Backs the fine screen of a French press and carries the spring that presses the screen's edge against the glass.

- Datum: the top of the screen, on which the part lies. The screen's edge is turned up inside a 95 mm bore.
- Spring: bought straight; 0.6 mm wire, 5.6 mm mean coil diameter, free pitch 4.25 mm. Bent to a ring, its coils are centred 3.1 mm above the datum, and their inner sides run on a circle of 41.3 mm radius. It must not come off in washing, and must follow bores from 93.5 to 96.5 mm.
- Rod thread: M4 on the axis. A flange 14 mm across presses on the part from above.
- Load: 100 N push through the flange, with water passing upward.
- Hot coffee, food contact. No welding.
- 500,000 a year.

The spring can be held without a weld if it is screwed through the plate itself. So the plate is a dish: its middle lies flat on the screen, and its rim is raised 2.8 mm to run through the middle of the coils.

The rim has 72 eyes on the 41.3 mm radius. They space the coils closer than their free pitch, so the ring always pushes outward. Each eye is 2.4 mm long radially, leaving the wire 0.9 mm either way; the range of bores needs 0.75. Its 1.5 mm width lets the two overlapping ends share one eye.

Three rings of 16 holes, 3, 4.5 and 6 mm across, open 820 mm² for the water. The 89 mm plate clears the bore by 3 mm.

It is 0.91 mm stainless 304, blanked and pressed. The eyes are pierced after forming, so the press does not distort them.

CAD program (FreeCAD, mm):

```python
"""Spiral plate."""

import math
import FreeCAD as App
import Part
from FreeCAD import Vector

BORE = 95
FORM_R, CENTRE_HOLE = 1.5, 4.2  # the M4 thread also passes the 4.0 hole of a spare screen
MESH_T = 0.3
SPIRAL_T, SPIRAL_D, DISH_D, DISH_H = 0.91, 89, 71, 2.8
HOLE_RINGS, RING_HOLES = [(16, 3), (21.5, 4.5), (28.5, 6)], 16  # radius and size of the holes
WIRE = 0.6
COIL_R = 2.8
EYES = 72
EYE_W, EYE_L = 1.5, 2.4  # radial slots, in which the ring follows a bore of 93.5 to 96.5
COIL_Z = COIL_R + WIRE / 2
EYE_R = BORE / 2 - MESH_T - COIL_Z - COIL_R
Z_AXIS = Vector(0, 0, 1)


def spiral_dish(radius=SPIRAL_D / 2):
    inner, outer = DISH_D / 2, DISH_D / 2 + DISH_H  # corners of the 45 degree step
    bend = (FORM_R + SPIRAL_T) * math.tan(math.radians(22.5))  # from a corner to the end of its arc
    b = bend * math.sqrt(0.5)
    t = SPIRAL_T * math.sqrt(0.5)
    # centres of the two bends, and the direction to the middle of their arcs
    low = Vector(inner - bend, 0, FORM_R + SPIRAL_T)
    high = Vector(outer + bend, 0, DISH_H - FORM_R - SPIRAL_T)
    middle = Vector(math.sin(math.radians(22.5)), 0, -math.cos(math.radians(22.5)))

    p = [
        Vector(0, 0, 0),
        Vector(inner - bend, 0, 0),
        Vector(inner + b, 0, b),
        Vector(outer - b, 0, DISH_H - b),
        Vector(outer + bend, 0, DISH_H),
        Vector(radius, 0, DISH_H),
        Vector(radius, 0, DISH_H + SPIRAL_T),
        Vector(outer + bend, 0, DISH_H + SPIRAL_T),
        Vector(outer - b - t, 0, DISH_H - b + t),
        Vector(inner + b - t, 0, b + t),
        Vector(inner - bend, 0, SPIRAL_T),
        Vector(0, 0, SPIRAL_T),
    ]
    profile = [
        Part.LineSegment(p[0], p[1]),
        Part.Arc(p[1], low + middle * (FORM_R + SPIRAL_T), p[2]),
        Part.LineSegment(p[2], p[3]),
        Part.Arc(p[3], high - middle * (FORM_R + SPIRAL_T), p[4]),
        Part.LineSegment(p[4], p[5]),
        Part.LineSegment(p[5], p[6]),
        Part.LineSegment(p[6], p[7]),
        Part.Arc(p[7], high - middle * (FORM_R + 2 * SPIRAL_T), p[8]),
        Part.LineSegment(p[8], p[9]),
        Part.Arc(p[9], low + middle * FORM_R, p[10]),
        Part.LineSegment(p[10], p[11]),
        Part.LineSegment(p[11], p[0]),
    ]
    face = Part.Face(Part.Wire([curve.toShape() for curve in profile]))
    return face.revolve(Vector(0, 0, 0), Z_AXIS, 360)


def polar_array(shape, count):
    copies = []
    for i in range(count):
        copy = shape.copy()
        copy.rotate(Vector(0, 0, 0), Z_AXIS, i * 360 / count)
        copies.append(copy)
    return copies


def radial_slot(radius, length, width, height):
    r = width / 2
    x1, x2 = radius - length / 2 + r, radius + length / 2 - r  # centres of the round ends
    outline = [
        Part.LineSegment(Vector(x1, -r, 0), Vector(x2, -r, 0)),
        Part.Arc(Vector(x2, -r, 0), Vector(x2 + r, 0, 0), Vector(x2, r, 0)),
        Part.LineSegment(Vector(x2, r, 0), Vector(x1, r, 0)),
        Part.Arc(Vector(x1, r, 0), Vector(x1 - r, 0, 0), Vector(x1, -r, 0)),
    ]
    face = Part.Face(Part.Wire([curve.toShape() for curve in outline]))
    return face.extrude(Vector(0, 0, height))


plate = spiral_dish().cut(Part.makeCylinder(CENTRE_HOLE / 2, 2 * DISH_H))
for radius, size in HOLE_RINGS:
    hole = Part.makeCylinder(size / 2, 2 * DISH_H, Vector(radius, 0, 0))
    plate = plate.cut(polar_array(hole, RING_HOLES))
plate = plate.cut(polar_array(radial_slot(EYE_R, EYE_L, EYE_W, 2 * DISH_H), EYES))

result = plate
Part.show(result)
```
